This end piece ties the lowest moving tube of a telescopic column to its gas ram. Datum: column axis and the piece's underside; bearings in degrees.

- On top stand the steel tube, 203.2 mm outside, and the ram's barrel, 76.2 mm outside. The ram's piston, 64.5 mm over its seal, enters from below.
- It moves in a 244.5 mm bore. Three rollers, 16 × 11 mm, on tangential M6 studs, sit at radius 111, 13 mm up, at 90, 210 and 330. They run on strips 11 mm wide and 3 mm thick in that bore.
- A rack 22.2 mm wide stands through the piece at 30, its inner face at radius 101.6, and is welded to both tube and piece. The pinion that drives it is 24 mm wide, reaches in to radius 111.5 and rolls past the piece as the column rises.
- M6 rope anchors: radius 63, at 52.4, 172.4 and 292.4; 500 N each.
- Ropes pass at radius 87.2, at 106, 226 and 346; their 8.1 mm wide terminals enter when parked.
- Three 20 mm buffers below: radius 86, at 30, 150 and 270.
- Ram force 5,150 N.
- 40 a year.

Tube and barrel are steel and must be joined stiffly, so the foot is weldable S235 plate, laser cut, then drilled and tapped.

The disc is 241.5 mm across and clears the bore by 1.5 mm. At each roller a flat at radius 102.6 makes room for roller and strip. One end of the flat runs out through the rim. The other stops 6.5 mm past the roller's middle, and that shoulder takes the stud's M6 thread, 10 mm deep.

The thickness is 19.05 mm. With the stud 13 mm up, 3 mm of metal stays above its thread. The ram's force bends the ring between barrel and tube; taken as a strip fixed at both edges, that makes about 11 N/mm².

The centre hole is 68 mm, so the piston and its seal pass. A notch 25.2 mm wide takes the rack with 1.5 mm a side for its welds, and lets the pinion by with 0.6 mm a side. The welds between rack and foot must therefore stay inside radius 110. The anchors get 6.6 mm holes. The passing ropes get 11 mm, because their terminals stand in the holes when the column is down.

CAD program (FreeCAD, mm):

```python
"""Outer foot."""

import math
import FreeCAD as App
import Part
from FreeCAD import Vector

Z = Vector(0, 0, 1)
O = Vector(0, 0, 0)
THIRDS = (0, 120, 240)
PITCH = {3: 0.5, 4: 0.7, 5: 0.8, 6: 1, 8: 1.25, 10: 1.5, 12: 1.75}
CLEAR = {3: 3.4, 4: 4.5, 5: 5.5, 6: 6.6, 8: 9, 10: 11}
TUBE_R, TUBE_WALL = (127, 101.6, 76.2, 50.8), 4.76
BORE_R = [r - TUBE_WALL for r in TUBE_R]
FOOT_T = 19.05
TRACK_AT = (60, 90, 30, 90)  # bearing of each tube's first track and collar screw
FOLLOWER_AT = {1: 90, 2: 42, 3: 90}  # and of each stage's first foot roller; the middle stage's runs beside the rack
TRACK_T = 3.04
BORE_TRACK_W = 11
FOLLOWER_RISE = 13
GUIDE_D = 16
SHEAVE_R = 24
SHEAVE_SEAT = 4.6
ROPE_HOLE = 11
SEAT_W = 19.05
SEAT_T = 7.938
RAM_BORE = 64
RACK_AT = 30
RACK_W = 22.225


def sin(angle):
    return math.sin(math.radians(angle))


def cos(angle):
    return math.cos(math.radians(angle))


def tan(angle):
    return math.tan(math.radians(angle))


def polar(r, angle, z=0, aside=0):
    """The point r out at that bearing, moved aside along the tangent."""
    return Vector(r * cos(angle) - aside * sin(angle), r * sin(angle) + aside * cos(angle), z)


def prism(points, amount, r=0):
    solid = Part.Face(Part.makePolygon(points + [points[0]])).extrude(Z * amount)
    if r:
        solid = solid.makeFillet(r, [e for e in solid.Edges if e.BoundBox.ZLength > amount / 2])
    return solid


def rod(d, length, at=O, along=Z):
    return Part.makeCylinder(d / 2, length, at, along)


def drill(points, d, depth):
    return [rod(d, depth, p) for p in points]


def tap(at, along, m, depth):
    """Threaded holes; a blind one is drilled three pitches deeper."""
    core, deep = (m - PITCH[m]) / 2, depth + 3 * PITCH[m]
    return [
        rod(m, depth, at, along),
        rod(2 * core, deep, at, along),
        Part.makeCone(core, 0, core * tan(31), at + along * deep, along),
    ]


def bearings_of(n):
    return [TRACK_AT[n] + a for a in THIRDS]


def followers_of(n):
    return [FOLLOWER_AT[n] + a for a in THIRDS]


def chord_r(n, width):
    """How far out a flat strip of that width lies in tube n's bore."""
    return math.sqrt(BORE_R[n] ** 2 - (width / 2) ** 2)


def sheave_r(n):
    return chord_r(n, SEAT_W) - SEAT_T - SHEAVE_SEAT


def rope_points(n, side):
    """Where the ropes over stage n's sheaves come down: side 1 to the anchor, -1 to the stage that they lift."""
    return [polar(sheave_r(n), a, 0, side * SHEAVE_R) for a in bearings_of(n)]


def rack_notch(gap, z):
    return prism([polar(r, RACK_AT, z[0], s * (RACK_W / 2 + 1.5)) for r, s in ((TUBE_R[1] - gap, -1), (130, -1), (130, 1), (TUBE_R[1] - gap, 1))], z[1] - z[0])


def follower_r(n):
    return chord_r(n - 1, BORE_TRACK_W) - TRACK_T - GUIDE_D / 2 - 0.03


n = 1

foot = rod(2 * BORE_R[n - 1] - 3, FOOT_T)
foot = foot.cut(rod(RAM_BORE + 4, FOOT_T))
for a in followers_of(n):
    foot = foot.cut(prism([polar(r, a, 0, t) for r, t in ((TUBE_R[n] + 1, -130), (130, -130), (130, 6.5), (TUBE_R[n] + 1, 6.5))], FOOT_T, 2))
    for tool in tap(polar(follower_r(n), a, FOLLOWER_RISE, 6.5), polar(1, a + 90), 6, 10):
        foot = foot.cut(tool)
foot = foot.cut(rack_notch(0.2, (0, FOOT_T)))
for hole in drill(rope_points(2, 1), CLEAR[6], FOOT_T) + drill(rope_points(1, 1), ROPE_HOLE, FOOT_T):
    foot = foot.cut(hole)

result = foot.removeSplitter()
Part.show(result)
```
